A candle lantern hangs from this piece, and people carry it by it. 60,000 a year.

It passes through a 4.5 mm cross hole in a steel ball 9 mm in diameter; the hole is 7.8 mm long. Take the hole's centre as datum. The piece must swing loosely in the hole and fall aside onto the roof when let go. It cannot come out in use, and no joint should show.

Hooks of 3 to 6 mm wire must go in above the ball, with room for a finger. The test load is 15 N, straight up, without lasting bend. Expect heat from the candle below, and a coat of paint about 0.04 mm thick put on in place.

With a finger and a 6 mm hook to admit above a 9 mm ball, I choose a hoop 29.7 mm inside. It is hard-drawn low-carbon steel wire, counted as S355, 2.3 mm thick.

The hoop is open at one point, so its sides bend. Each half takes 7.5 N at 16 mm: 120 Nmm over a section modulus of 1.19 mm³ is 101 MPa. Even if one end took the full 15 N, it would see 201 MPa, still below the wire's 355 MPa yield.

The ends meet inside the ball with a 0.2 mm gap, hidden by the hole's 7.8 mm length unless the hoop is slid round. Allowing for its curve, the wire takes up about 2.8 mm of the 4.5 mm hole, so it still swings after painting.

A wire former bends it with 60 degrees of arc at each end left straight. One end is threaded through the ball, and the hoop is then closed.

The part in OpenSCAD (millimetres):

```openscad
// Ring. Its ends meet at the origin, inside the ball.

$fn = 96;

RING_R = 16;
RING_WIRE = 2.3;
RING_GAP = 0.2;
RING_TAIL = 60;  // degrees at each end that stay straight until it is closed
RING_TAIL_L = RING_TAIL * PI / 180 * RING_R - RING_GAP / 2;
closed = true;

start = closed ? RING_GAP / RING_R * 180 / PI / 2 : RING_TAIL;
eps = 0.01;

module tail() {
    translate([0, -RING_R, 0])
        rotate(start)
            translate([-eps, RING_R, 0])
                rotate([0, 90, 0])
                    cylinder(d = RING_WIRE, h = RING_TAIL_L + eps);
}

module ring() {
    translate([0, -RING_R, 0])
        rotate(90 + start)
            rotate_extrude(angle = 360 - 2 * start)
                translate([RING_R, 0])
                    circle(d = RING_WIRE);
    if (!closed) {
        tail();
        mirror([1, 0, 0]) tail();
    }
}

ring();
```
